Two upright rods guide each sprung drive wheel of a floor robot, which makes 1,200 rods a year. Each stands between two parallel steel plates 169 mm apart, with a 6.6 mm hole in each plate on its axis. Measured from the lower plate, a carrier slides on it in two 12 mm plain bushes whose middles are at 18 and 87 mm in mid travel.

The carrier moves 12 mm each way. The upper bush's top face, at 93 mm in mid travel, must meet a stop on the rod at the upper end. A coil spring with an 18 mm inside diameter surrounds the rod from that face to the upper plate. When one wheel stands on a bump, the bushes push sideways with 130 N each in opposite directions, and the stop takes 200 N. The floor below is damp at times.

Damp floors and plain bushes call for a smooth stainless surface, so the rod is turned from 303 bar. It is 169 mm long, the distance between the plates, with an M6 thread 15 mm deep in each end. Tightened through the plates, it also serves as their spacer.

The running length is 11.95 mm across, 0.05 less than the bush. At 105 mm the rod steps up to 16 mm. This shoulder is the upper stop: 93 plus 12 mm of travel. The thick part still leaves 1 mm all round inside the spring and keeps it upright.

At the upper end of travel the two side forces make a couple of 9 N m. The plates answer it with 53 N each, which bends the rod by 3.7 N m at the upper bush, or about 22 MPa. The lower end has a 0.5 mm chamfer so that the bushes slide on.

CAD program (build123d, mm):

```python
"""Guide rod."""

from build123d import *

BASE_Z = 100
BASE_T = 6
BASE_TOP = BASE_Z + BASE_T
WHEEL_D = 200
AXLE_Z = WHEEL_D / 2
TRAVEL = 12  # of the suspension, each way
BAR_Z = 21
BAR_H = 75
ROD_D = 12
ROD_PLAY = 0.05
ROD_HEAD = 16
ROD_TAP = 15
BUSH_FLANGE = 3
BRIDGE_Z = 275
SPRING_Z = AXLE_Z + BAR_Z + BAR_H + BUSH_FLANGE
DOWN = (Align.CENTER, Align.CENTER, Align.MAX)
CUT = Mode.SUBTRACT
FLIP = Rot(180, 0, 0)


def holes(places, d, depth=12):
    """Holes under those screws."""
    with Locations(*[place * Pos(0, 0, 1) for place in places]):
        Cylinder(d / 2, depth + 1, align=DOWN, mode=CUT)


def turned(points):
    """Revolves a profile of (radius, z)."""
    with BuildSketch(Plane.XZ) as profile:
        Polygon(*points, align=None)
    revolve(profile.sketch, Axis.Z)


ROD_L, ROD_STOP = BRIDGE_Z - BASE_TOP, SPRING_Z + TRAVEL - BASE_TOP
ROD_PROFILE = [(ROD_D / 2 - 0.5, 0), ((ROD_D - ROD_PLAY) / 2, 0.5), ((ROD_D - ROD_PLAY) / 2, ROD_STOP), (ROD_HEAD / 2, ROD_STOP), (ROD_HEAD / 2, ROD_L - 0.5), (ROD_HEAD / 2 - 0.5, ROD_L)]

with BuildPart() as rod:
    turned([(0, 0), *ROD_PROFILE, (0, ROD_L)])
    holes([FLIP, Pos(0, 0, ROD_L)], 6, ROD_TAP)

result = rod.part
```
